Two of these per drone, 240 a year, take the pull of an elastic catapult. A ring of 4 mm wire pulls each one forward and must fall off rearward when the cord goes slack.

Datum: x aft, y outboard, z up from the belly's outer face.
- Ring: its wire runs crosswise, centred at z −2.5, pulling forward near x 314.
- Support: a 3 mm plywood rib, outer face at y 246, standing fore and aft. It may be drilled.
- Room beside the rib: x 288 to 355, z 5 to 30. Between there and the open air the part passes the belly skin through a slot no larger than 16 × 7 mm.

Load: 405 N forward at 15 g, on every flight. The outside part meets rain, grit and handling.

The pull is 405 N, 14.5 mm under the line where I can hold the part, so the fixing sees a moment as well as a push.

A flat profile does the whole job. I laser-cut it from 5 mm aluminium 5052, which stands weather, then tumble and paint it.

Below the skin a 7 mm neck takes the ring. The throat is 5 mm high and open to the rear, so 4 mm wire slips out by itself. A 4 mm finger closes it below. At the neck, 405 × 2.5 ÷ 41 gives 25 N/mm².

Inside, the part widens into a bar 56 mm long and 12 mm high with three M3 bolt holes, 22 mm apart. Each bolt takes 135 N of push, and the end ones another 133 N from the moment: 190 N together. On 3 mm plywood that is 21 N/mm² under the bolt. A shorter bar would raise the moment's share.

CAD program (CadQuery, mm):

```python
"""Launch hook. Open to the rear: the catapult's ring pulls forward on its neck.

Drawn flat: x aft, y up from the belly's outer face (the brief's z), thickness along z.
"""

import cadquery as cq

CORNER_R = 2
HOOK_X, HOOK_W, HOOK_T = 314, 14, 5
HOOK_DROP, HOOK_FINGER, HOOK_NECK = 9, 4, 7
HOOK_BOLTS, HOOK_BAR = [(HOOK_X + x, 12) for x in (-16, 6, 28)], 12  # 190 N on each end one at a launch of 15 g, 135 N on the middle one
CLEARANCE = {2: 2.4, 2.2: 2.6, 2.5: 2.9, 3: 3.4}


def grown(box, by):
    return box[0] - by, box[1] + by, box[2] - by, box[3] + by


def middle_of(box):
    return (box[0] + box[1]) / 2, (box[2] + box[3]) / 2


def oblong(box, radius=0):
    plate = (
        cq.Workplane("XY")
        .moveTo(*middle_of(box))
        .rect(box[1] - box[0], box[3] - box[2])
        .extrude(HOOK_T)
    )
    return plate.edges("|Z").fillet(radius) if radius else plate


front, rear = HOOK_X - HOOK_W / 2, HOOK_X + HOOK_W / 2
throat, (first, height), (last, _) = HOOK_DROP - HOOK_FINGER, HOOK_BOLTS[0], HOOK_BOLTS[-1]
hook = (
    oblong((front, rear, -HOOK_DROP, height))
    .union(oblong(grown((first, last, height, height), HOOK_BAR / 2)))
    .edges("|Z")
    .fillet(CORNER_R)
    .cut(oblong((front + HOOK_NECK, rear + HOOK_W, -throat, 0), throat / 2 - 0.1))
    .cut(cq.Workplane("XY").pushPoints(HOOK_BOLTS).circle(CLEARANCE[3] / 2).extrude(HOOK_T))
)

result = hook
```
